A wheeled console stands on four castors under a steel chassis. This piece closes the space round them, between floor and base cover. Datum: floor, middle of chassis, y to the back, mm.

- Base cover: lower edge at z 144, 472 wide, front corners at y −249, rear edge at y 260, corners cut 47 × 54, front bowed in by 27. Its rebate, 3 high, starts 1.45 in from the skin.
- Chassis underside at z 70, with M4 threads at (±213, −100) and (±90, 240). Its sides are notched in to x ±166 from y 59 to 181, so that toe room can rise past it.
- Fixed castors, plates 47 × 47, at (±193, −185).
- Swivel castors at (±195, 210); their pedals sweep a radius of 73, up to z 60.
- A shoe 100 wide reaches a forward-pointing pedal from the side.
- Mains inlet in a wall at y 215, z 112; a hand needs 80 of width.
- At least 20 clear of the floor.
- Encloses mains parts: UL 94 V-0. Kicks, wet mopping.
- 2,000 a year.

The bays, lip and screw seats all belong to one ring, so I mould it in one piece from flame-retardant ABS with 3 mm walls. The skin narrows toward the foot, by 1.6 mm at the sides and rear and by about 10 mm in front, which lets it leave the mould.

A 30 mm flange turns inward at z 30. Four pillars rise 37 mm from it to the chassis. M4 screws enter from below, their heads sunk in 10 mm wells. The flange has a 49 × 53 mm opening for each fixed castor. At the rear corners a round cut, 154 mm across and reaching z 66, clears the pedals' 73 mm sweep.

Each toe bay runs from y 65 to 175 and reaches z 118, open below and outward. The plug's bay is 90 mm wide and reaches z 134. All bays taper by 2° for release.

On top, a 3 mm lip stands 1.7 mm in from the skin, so it enters the cover's rebate with 0.25 mm of play.

The model, in CadQuery:

```python
"""Skirt."""

import math
import cadquery as cq

WALL, THIN_WALL = 3, 2.5  # skin, flange and bays; screw wells, less 0.3
DRAFT = 1
PAST = 6  # the room within is lofted this far past the top edge
SEAM = 0.2  # half the gap between the top edge and the base cover
LIP_H = 3
LIP_IN = 1.7
WELL_D = 10
M4_CLEAR = 4.5
CORE_DRAFT = 0.55
BASE_SEAM_Z = 144
BASE_HALF = 236
SKIRT_ROWS = [(30, -239, 1.6), (92, -240.4, 0.75), (128, -248.5, 0.25), (BASE_SEAM_Z - 2 * SEAM, -248.8, 0)]
SKIRT_HOLLOW, SKIRT_CHAMFER, SKIRT_REAR = 27, (47, 54), 260
SKIRT_FLANGE, SKIRT_PILLARS = 30, [(s * x, y) for s in (-1, 1) for x, y in ((213, -100), (90, 240))]
PLUG_BAY, PLUG_BAY_Y = (90, 134), 223  # width and top of the mains plug's bay, and where its walls end
TOE_BAY_X, TOE_BAY_Y, TOE_BAY_Z = 172, (65, 175), 118  # in each side, for a shoe on a brake pedal that points forward
PEDAL_ROOM, PEDAL_ROOM_Z = 154, 66  # the rear corners are open this wide and high, and the pedals swing out through them
CHASSIS_Z = 70
FRONT_CASTORS, REAR_CASTORS = [(s * 193, -185) for s in (-1, 1)], [(s * 195, 210) for s in (-1, 1)]
CASTOR_ROOM = (49, 53, 7)  # in the skirt's flange, for each of the front pair: width, length, corner


def tan(degrees):
    return math.tan(math.radians(degrees))


def rod(at, way, d, length, taper=0.0):
    """A round post from a point along a direction; it widens by the taper."""
    at, way = cq.Vector(*at), cq.Vector(*way)
    if taper:
        post = cq.Solid.makeCone(d / 2, d / 2 + length * tan(taper), length, at, way)
    else:
        post = cq.Solid.makeCylinder(d / 2, length, at, way)
    return cq.Workplane(obj=post)


def skirt_plan(z, front, draft, depth=0.0):
    """Level outline of the base: hollow front, four chamfered corners."""
    wide, long = SKIRT_CHAMFER
    slope, half, front, rear = long / wide, BASE_HALF - draft - depth, front + depth, SKIRT_REAR - draft - depth
    moved = (draft + depth) * math.hypot(1, slope)

    def corner(y, end):
        return BASE_HALF - wide + (abs(end - y) - moved) / slope

    def side(end):
        return end - math.copysign(long + moved - (draft + depth) * slope, end)

    nose = SKIRT_ROWS[-1][1]
    points = [(corner(front, nose), front), (half, side(nose)), (half, side(SKIRT_REAR)), (corner(rear, SKIRT_REAR), rear)]
    return (
        cq.Workplane("XY", origin=(0, 0, z))
        .polyline(points + [(-x, y) for x, y in points[::-1]])
        .threePointArc((0, front + SKIRT_HOLLOW), points[0])
        .close()
    )


def skirt_body(depth):
    (foot, *low), *middle, (top, *high) = SKIRT_ROWS
    rows = [(foot + depth, *low), *middle, (top + PAST * bool(depth), *high)]
    return cq.Workplane(obj=cq.Solid.makeLoft([skirt_plan(*row, depth).val() for row in rows], True))


def well_post(seat, length=75):
    """The outside of a screw well, from the face that it clamps to the wall."""
    return rod(seat, (0, 0, -1), WELL_D + 2 * THIN_WALL - 0.6, length, CORE_DRAFT)


def well_bore(seat, length=75):
    x, y, z = seat
    bore = rod((x, y, z - WALL), (0, 0, -1), WELL_D, length - WALL, CORE_DRAFT)
    return bore.union(rod((x, y, z + 1), (0, 0, -1), M4_CLEAR, WALL + 2))


def rising(x, y, width, length, r, z, height, taper):
    """A block with rounded corners that narrows upward."""
    outline = cq.Sketch().rect(width, length).vertices().fillet(r).reset()
    return cq.Workplane("XY", origin=(x, y, z)).placeSketch(outline).extrude(height, taper=taper)


def skirt_bays(grow):
    """The two toe bays and the mains plug's bay, open below and outward."""
    foot, (near, far), (wide, top) = SKIRT_ROWS[0][0] - 2, TOE_BAY_Y, PLUG_BAY
    toes = [(s * BASE_HALF, (near + far) / 2, 2 * (BASE_HALF - TOE_BAY_X), far - near, TOE_BAY_Z) for s in (-1, 1)]
    return [rising(x, y, a + 2 * grow, b + 2 * grow, 6 + grow, foot, z + grow - foot, 2)
            for x, y, a, b, z in [*toes, (0, SKIRT_REAR, wide, 2 * (SKIRT_REAR - PLUG_BAY_Y + 12), top)]]


foot, top = SKIRT_ROWS[0][0], SKIRT_ROWS[-1][0]
seats = [(x, y, CHASSIS_Z) for x, y in SKIRT_PILLARS]

outside = skirt_body(0).union(skirt_plan(top, *SKIRT_ROWS[-1][1:], LIP_IN).extrude(LIP_H))

# the room within, less the screw wells and the walls of the bays
*toe_walls, plug_walls = skirt_bays(WALL)
behind = (
    cq.Workplane(cq.Plane((0, PLUG_BAY_Y, foot), (1, 0, 0), (0, 1, -tan(DRAFT))))
    .rect(400, 400)
    .extrude(200)
)
room = skirt_body(WALL).union(skirt_plan(foot - 1, *SKIRT_ROWS[0][1:], SKIRT_FLANGE).extrude(WALL + 2))
for solid in [*(well_post(seat) for seat in seats), *toe_walls, plug_walls.intersect(behind)]:
    room = room.cut(solid)

castors = [*(rising(*at, *CASTOR_ROOM, foot - 1, WALL + 2, 2) for at in FRONT_CASTORS),
           *(rod((*at, foot - 1), (0, 0, 1), PEDAL_ROOM, PEDAL_ROOM_Z - foot + 1, -3) for at in REAR_CASTORS)]

result = outside.cut(room)
for window in [*(well_bore(seat, 45) for seat in seats), *skirt_bays(0), *castors]:
    result = result.cut(window)
```
